- An upright duct in which a screw lifts unthreshed ears and chaff back to the top of a combine's thresher.
- Datum: the point where its axis meets the axis of the level duct that feeds it.
- The level duct has a bore of 148 and an outside diameter of 152, and meets the riser at a right angle.
- The screw inside is 135 across and turns at about 830 rpm.
- A level floor plate, 4 thick with a hole of 148, lies on its top end, 1,115 above the datum, and is carried by it.
- Loads are light: the floor, its hood with the screw's top bearing, and a chute.
- Damp, abrasive material; 300 a year.

A round screw wants a round duct, and the bores at both ends are 148. Welded tube of 152 x 2 carries that bore straight through, so there is no ledge for chaff to build up on. It leaves 6.5 round the screw.

The lower end is sawn at 45°, so it meets an equal mitre on the level duct and the two form a square elbow with one weld. The top is sawn square at 1,115 and is the seat for the floor plate.

S235 is enough for these loads, and it welds without trouble at both ends. Sawing is the only work on the piece. A folded square duct would need a long seam and would leave dead corners beside the screw.

The model, in CadQuery:

```python
"""Tailings riser."""

import cadquery as cq

TAILINGS_SCREW = (1530, 705)
RISER_TUBE, RISER_TOP = (152, 2), 1820


def make_tailings_riser():
    diameter, wall = RISER_TUBE
    length = RISER_TOP - TAILINGS_SCREW[1]
    extra = diameter
    tube = (
        cq.Workplane("XY", origin=(0, 0, -extra))
        .circle(diameter / 2)
        .circle(diameter / 2 - wall)
        .extrude(length + extra)
    )
    # the lower end is sawn at 45 degrees
    reach = 2 * diameter
    waste = (
        cq.Workplane("YZ")
        .polyline([(-reach, reach), (-reach, -reach), (reach, -reach)])
        .close()
        .extrude(diameter, both=True)
    )
    return tube.cut(waste)


result = make_tailings_riser()
```
